A spring balancer helps to lift a robot's arm. It swings between two pivot pins, and this part holds the outer one. It must come off so that the balancer can be hung in place. The datum is the pivot axis, where it crosses the joint face.

- Joint face on the robot's turntable: flat and upright, from 75 to 440 mm ahead of the axis and from 213 to 290 mm below it.
- Five M16 screws come through that face from inboard, 241 mm below the axis and 110, 184, 258, 332 and 406 mm ahead. They reach 23 mm past it.
- Two 16 mm dowels stand out 20 mm on the same line, 147 and 369 mm ahead.
- The pin has a 48 × 6 mm head, a 40.05 mm press length of 46 mm and a 22 mm journal, which must end 21 mm inboard of the joint face.
- Load on the journal: 10 kN forward, up to 24° above level.
- Nothing may stand inboard of the joint face except the pin.
- Weld dust; 300 a year.

The pin sits 241 mm above the screws and 258 mm behind the middle of their row, so the load mainly twists the joint: 9.1 kN × 0.241 m + 4.1 kN × 0.258 m = 3.25 kN m. If friction is ignored, the dowels, 222 mm apart, take about 15 kN each from this. The rear one, whose hole is round, also takes the 9.1 kN forward and half of the 4.1 kN upward. That makes 19 kN in all, or 95 MPa in shear.

A curved plate of this shape suits a sand casting, and ductile iron takes the threads and the pressed pin directly. The plate is 51 mm deep. The first 25 mm have straight sides, and the rest tapers in toward the outer face. A pocket 35 mm deep from the joint side takes out weight and leaves a 16 mm skin.

The pivot bore is 40 mm, with a 50 mm seat sunk 4 mm into the outer face. That puts the pin's head 47 mm from the joint face and its journal where it is needed. The M16 threads are 27 mm deep.

One dowel enters a reamed hole. The other enters a slot with 1 mm of float each way toward the first, so the spacing need not match exactly.

The model, in CadQuery:

```python
"""Balancer bracket: x forward, y inboard, z up. The brief's datum, the pivot axis at the joint face, lies at (-290, -337, 645)."""

import math
import cadquery as cq


def polar(r, angle, centre=(0, 0)):
    return centre[0] + r * math.cos(math.radians(angle)), centre[1] + r * math.sin(math.radians(angle))


def rounded(level, corners):
    """An anticlockwise outline across Y through (x, z, fillet radius)."""
    outline = cq.Workplane("XZ", origin=(0, level, 0))
    for k, (a, b, r) in enumerate(corners):
        before, after = corners[k - 1], corners[(k + 1) % len(corners)]
        come = math.degrees(math.atan2(b - before[1], a - before[0]))
        go = math.degrees(math.atan2(after[1] - b, after[0] - a))
        turn = (go - come) % 360
        centre = polar(r, come + 90, polar(-r * math.tan(math.radians(turn / 2)), come, (a, b)))
        start, middle, end = (polar(r, come - 90 + turn * f, centre) for f in (0, 0.5, 1))
        outline = outline.lineTo(*start) if k else outline.moveTo(*start)
        outline = outline.threePointArc(middle, end)
    return outline.close()


CHAMFER = 0.5
DOWEL_FLOAT = 1  # each way along its slot
DECK_EDGE = -337
PIVOT = (-290, 645)
BRACKET_BOLTS = [(-180 + 74 * k, 404) for k in range(5)]
BRACKET_DOWELS = [(-143, 404), (79, 404)]
BRACKET_Y = (DECK_EDGE, -362, -388)  # joint face, foot of the bevel, outer face
BRACKET_RIM = [(-230, 356, 4), (163, 356, 4), (163, 495, 85), (-258, 740, 75), (-432, 596, 65)]
BRACKET_CROWN = [(-180, 372, 70), (100, 372, 4), (100, 468, 45), (-285, 692, 45), (-388, 606, 38)]
BRACKET_POCKET = [(-205, 452, 14), (65, 452, 10), (-215, 612, 14), (-305, 562, 14)]

# casting
sections = [rounded(y, path).val() for y, path in zip(BRACKET_Y, (BRACKET_RIM, BRACKET_RIM, BRACKET_CROWN))]
pocket = (
    rounded(DECK_EDGE, BRACKET_POCKET)
    .extrude(DECK_EDGE - (BRACKET_Y[2] + 16))
    .faces("<Y").edges().fillet(8)
)
bracket = cq.Workplane(obj=cq.Solid.makeLoft(sections, True)).cut(pocket)

# pivot bore and pivot head seat
bracket = (
    bracket.copyWorkplane(cq.Workplane("XZ", origin=(0, BRACKET_Y[2], 0)))
    .pushPoints([PIVOT])
    .cboreHole(40, 50, 4)
)

# dowel and dowel slot
dowel_length = 2 * DOWEL_FLOAT + 16
bracket = (
    bracket.copyWorkplane(cq.Workplane("XZ", origin=(0, DECK_EDGE, 0)))
    .pushPoints(BRACKET_DOWELS[:1]).circle(16 / 2).cutBlind(22)
    .pushPoints(BRACKET_DOWELS[1:]).slot2D(dowel_length, 16).cutBlind(22)
    .pushPoints(BRACKET_DOWELS[1:]).slot2D(dowel_length + 2 * CHAMFER, 16 + 2 * CHAMFER).cutBlind(CHAMFER, taper=45)
)

# screws: M16, threads stand at their major diameter
screw = (
    cq.Workplane("XY")
    .polyline([(0, 0), (8, 0), (8, -27), (7, -27), (7, -33), (0, -33 - 7 * math.tan(math.radians(20)))])
    .close()
    .revolve(360, (0, 0), (0, 1))
)
for x, z in BRACKET_BOLTS:
    bracket = bracket.cut(screw.translate((x, DECK_EDGE, z)))

result = bracket
```
